Cables pass up through the middle of a robot's waist, and grease fills the gear room around them. Please design the tube that keeps the two apart. It stays with the base while a gear and the turret turn round it.

Heights are from the underside of the base's deck. The deck is 16 thick with a 49 mm bore, and has four M5 threads in its underside on a 60 mm circle. Above it the tube passes a reducer bore of 50, then a gear bore of 47 from 73 to 130.5 that spins at up to 950 rpm. A lip seal for a 45 mm shaft sits at 132 to 140 and turns with the turret, at 29 rpm. Grease must not escape through the deck either.

The cable bundle is 33 mm across and twists by 165 degrees each way. Plugs up to 27 mm are drawn through during assembly. The tube goes in from below. Quantity: 300 a year.

The seal fixes the outside at 45 mm, and the cables want all the room inside. I bore it to 39, which leaves a 3 mm wall and 3 mm round the bundle. The 45 mm outside also runs 1 mm clear of the spinning gear.

It is turned from C45 bar. At 29 rpm the lip seal can run on steel that isn't hardened, and a turned piece needs no tooling.

At the foot a 48.96 mm pilot, 16 long, centres the tube in the deck. A groove in that pilot, 3.15 wide and 45 at its bottom, takes an O-ring against grease. Below it a flange, 72 across and 6 thick, has four 5.5 mm holes for screws into the deck's threads.

The tube ends at 146, 6 above the seal, and enters the lip from below. The bore's mouths are chamfered 3 mm below and 1 above, because the cables twist against them.

A plain 1 mm chamfer outside would be too small and too steep. It would leave the end 43 mm across at 45 degrees, and the tube meets the lip from the grease side, where it could fold or tear it; a seal for a 45 mm shaft wants 41.5 at 15 to 30 degrees. So this chamfer is 1.75 deep and 4 long, which is 24 degrees, and the full 45 mm still reaches 2 above the seal. With the bore's upper chamfer at 1, 0.25 of the end stays flat between them.

The part in FreeCAD (millimetres):

```python
"""Cable sleeve."""

import math
import FreeCAD as App
import Part
from FreeCAD import Vector


def polar(r, angle, about=(0, 0)):
    return (about[0] + r * math.cos(math.radians(angle)), about[1] + r * math.sin(math.radians(angle)))


def ring(r, count, start=0, about=(0, 0)):
    return [polar(r, start + 360 * k / count, about) for k in range(count)]


CLEARANCE = {3: 3.4, 4: 4.5, 5: 5.5, 6: 6.6, 8: 9, 10: 11, 12: 13.5}
GROOVE_DEEP = 2
GROOVE_WIDE = 3.15
SLEEVE_SEAL = (45, 62, 8)
SEAL_LEAD_IN = (1.75, 4)  # deep and long, where the tube enters against the seal's lip
DECK = 92
DECK_UNDER = 76
SLEEVE = dict(bore=39, pilot=49, flange=72, thick=6, top=222, holes=ring(30, 4, 45), screw=5, groove=12)


def chamfered(profile):
    """A turned profile of (diameter, z) or (diameter, z, chamfer) as plain points on the XZ plane."""
    points, result = [Vector(p[0] / 2, 0, p[1]) for p in profile], []
    for k, (given, point) in enumerate(zip(profile, points)):
        if len(given) == 2:
            result.append(point)
        else:
            for other in (points[k - 1], points[(k + 1) % len(points)]):
                result.append(point + (other - point).normalize() * given[2])
    return result


def spun(profile):
    points = chamfered(profile)
    face = Part.Face(Part.makePolygon(points + points[:1]))
    return face.revolve(Vector(0, 0, 0), Vector(0, 0, 1), 360)


def tube(outside, inside, z0, z1):
    return spun([(inside, z0), (outside, z0), (outside, z1), (inside, z1)])


SLEEVE_LONG, SLEEVE_PILOT = SLEEVE["top"] - DECK_UNDER, DECK - DECK_UNDER
CABLE_SLEEVE = [
    (SLEEVE["flange"], -SLEEVE["thick"], 0.5),
    (SLEEVE["flange"], 0, 0.3),
    (SLEEVE["pilot"] - 0.04, 0),
    (SLEEVE["pilot"] - 0.04, SLEEVE_PILOT, 1),
    (SLEEVE_SEAL[0], SLEEVE_PILOT),
    (SLEEVE_SEAL[0], SLEEVE_LONG - SEAL_LEAD_IN[1]),
    (SLEEVE_SEAL[0] - 2 * SEAL_LEAD_IN[0], SLEEVE_LONG),
    (SLEEVE["bore"], SLEEVE_LONG, 1),
    (SLEEVE["bore"], -SLEEVE["thick"], 3),
]

sleeve = spun(CABLE_SLEEVE)
sleeve = sleeve.cut(tube(SLEEVE["pilot"] + 2, SLEEVE["pilot"] - 2 * GROOVE_DEEP, SLEEVE["groove"] - GROOVE_WIDE, SLEEVE["groove"]))
for x, y in SLEEVE["holes"]:
    sleeve = sleeve.cut(Part.makeCylinder(CLEARANCE[SLEEVE["screw"]] / 2, SLEEVE["thick"] + 2, Vector(x, y, -SLEEVE["thick"] - 1)))

result = sleeve
Part.show(result)
```
